Five shore lines plug into the back wall of an underwater dredging robot. This piece shields their couplings and takes the pull of the lines. One per robot, 60 a year.

Positions are from the centreline, seen from behind, and up from the body's underside.
- The wall is 3.4 mm steel. Fittings pass through it at (±55, 219) and (0, 296) with 26 mm threads, (0, 131) with 32 mm, and (135, 131) with 16 mm.
- Couplings stand up to 80 mm off the face they seat on.
- A drain flap's clamping strip reaches up to 70. The wall bends forward at 324.
- The body's side walls run forward from 201.6 to 205 either side, and end 181 up, where the body widens.
- Hose grips hang on two dee shackles with 16 mm pins and 21 mm jaws. Either may see 3 kN straight back or 700 N sideways.
- A cross bar for a cable clamp will be welded on at height 105 to 115.
- Dragged over concrete and through mud.

The 3 kN pull must reach the body's side walls without bending the thin back wall. So this is a U, laser-cut from 6.35 mm S235 and folded twice, 410 mm wide outside. Its wings stand directly behind those walls up to 181, where the walls end; the pull comes in low, at 71. Its web doubles the sheet under the fittings. The folds are round outside, to 14 mm, so the web leaves the back wall 11 mm short of the side walls. The guard must be welded to the body down both of these grooves, or the pull bends the sheet there.

The wings reach 140 mm back, 54 mm past the longest coupling. The web runs from 86 to 316, clear of the flap's strip and below the bend.

Each wing dips at its tip to hold a 17 mm shackle hole, 24 mm from the edges. Bearing stress is 3,000 / (16 × 6.35) = 30 MPa, and tear-out shear 3,000 / (2 × 15.5 × 6.35) = 15 MPa. A side pull of 700 N bends the wing's root with about 700 × 102 / 1,546 mm³ = 46 MPa, averaged over its height.

Corners are rounded to 24 mm, so that lines slide off. Holes have 0.4 to 0.5 mm of clearance on the threads.

The model, in CadQuery:

```python
"""Tail guard."""

import cadquery as cq

SIDES = (-1, 1)
DECK_T = 6.35
TUB_HALF = 205
SUPPLY_X, SUPPLY_Z, WATER_Z, SOCKET_Z, SOCKET_D = 55, 438, 515, 350, 32
TAIL_DRAIN = (-135, 350)
GUARD_ZS = (305, 535)
GUARD_OUT = 140
GUARD_R = 8
GUARD_KNEE = 55
GUARD_TIP_Z = 465
GUARD_CORNER = 24
SHACKLE_Z = 290
SHACKLE_HOLE = 17
HOSES = {8: (16, 16, 19, 10, 21, 36, 16, 16), 12: (21, 22, 27, 14, 27, 44, 22, 22), 16: (26, 26, 32, 18, 33, 54, 33, 22)}


def rounded_block(half_width, back, height, radius):
    """A block that reaches from y = back toward -y, with its two upright back edges rounded."""
    return (
        cq.Workplane("XY")
        .box(2 * half_width, GUARD_OUT, height, centered=(True, False, False))
        .translate((0, back - GUARD_OUT, 0))
        .edges("|Z and >Y")
        .fillet(radius)
    )


def port_hole(size):
    return HOSES[size][1] + 0.5


TAIL_HOLES = [*[(s * SUPPLY_X, SUPPLY_Z, port_hole(16)) for s in SIDES], (0, WATER_Z, port_hole(16)), (0, SOCKET_Z, SOCKET_D + 0.4), (-TAIL_DRAIN[0], TAIL_DRAIN[1], port_hole(8))]  # seen from astern


def make_tail_guard():
    """Its web lies on the back wall, at y = 0, and its wings carry on the body's side walls toward -y, which is astern. z counts from the ground, 219 below the body's underside."""
    (low, top), eye = GUARD_ZS, (GUARD_CORNER - GUARD_OUT, SHACKLE_Z)
    guard = rounded_block(TUB_HALF, 0, top, GUARD_R + DECK_T).cut(
        rounded_block(TUB_HALF - DECK_T, -DECK_T, top, GUARD_R)
    )

    foot = SHACKLE_Z - GUARD_CORNER
    wing = (
        cq.Workplane("YZ")
        .polyline([(1, low), (1, top), (-GUARD_KNEE, top), (-GUARD_OUT, GUARD_TIP_Z), (-GUARD_OUT, foot), (foot - low - GUARD_KNEE, foot), (-GUARD_KNEE, low)])
        .close()
        .extrude(TUB_HALF + 1, both=True)
        .edges("|X")
        .filter(lambda e: e.Center().y < 0)
        .fillet(GUARD_CORNER)
    )
    shackle = cq.Workplane("YZ").moveTo(*eye).circle(SHACKLE_HOLE / 2).extrude(TUB_HALF + 2, both=True)
    guard = guard.intersect(wing).cut(shackle)

    for x, z, d in TAIL_HOLES:
        guard = guard.cut(cq.Workplane("XZ", origin=(0, 1, 0)).moveTo(x, z).circle(d / 2).extrude(DECK_T + 2))
    return guard


result = make_tail_guard()
```
